- Deck for the flight electronics inside a drone's front body, directly over the power distribution board.
- Datum: the middle of four M3 pillars at x = ±40, y = ±36, in mm. They hold this part 8 above live copper at up to 50 V. Taller pillars screw down through it and carry a second deck.
- Flight controller, 66 x 44 and 90 g, centred at (0, 3), stuck on a foam pad.
- Power module, 44 x 24 and 40 g, centred at (0, -49), stuck likewise.
- Power plugs stand on both sides from x = ±50. Walls lie at y = -66 and y = 73.
- Shocks of 4 g: 5 N from the modules.
- Sheltered, but damp.
- Made 3,000 times a year.

Live copper 8 mm below rules out a metal deck, and two stuck-on modules need only a flat sheet. So this is 2 mm phenolic laminate, routed to shape, with no mould to pay for.

It is 92 mm wide, which leaves 4 mm to the power plugs on each side. Lengthwise it runs from y = -63 to 57, so both modules lie fully on it. The two front corners are cut off at a slant, and all corners are rounded by 4 mm.

Four 3.4 mm holes take the pillars' M3 studs, so the upper pillars clamp the sheet with no screws of its own.

Strength is no concern: 5 N at the middle of the 80 mm span gives 0.1 N m, or 1.25 MPa over the 120 x 2 mm section.

The part in CadQuery (millimetres):

```python
"""Lower plate. Its underside is z = 0, and the middle of the four pillars lies at x = 0, y = 145."""

import cadquery as cq

M3_CLEAR = 3.4
STACK = [(sx * 40, y) for sx in (-1, 1) for y in (109, 181)]
PLATE = 2
PLATE_HALF = 46

LOWER_PLATE = [
    (PLATE_HALF, 82),
    (PLATE_HALF, 196),
    (36, 202),
    (-36, 202),
    (-PLATE_HALF, 196),
    (-PLATE_HALF, 82),
]
PLATE_CORNER = 4

plate = (
    cq.Workplane("XY")
    .polyline(LOWER_PLATE)
    .close()
    .extrude(PLATE)
    .edges("|Z")
    .fillet(PLATE_CORNER)
    .faces(">Z")
    .workplane(origin=(0, 0, 0))
    .pushPoints(STACK)
    .hole(M3_CLEAR)
)

result = plate
```
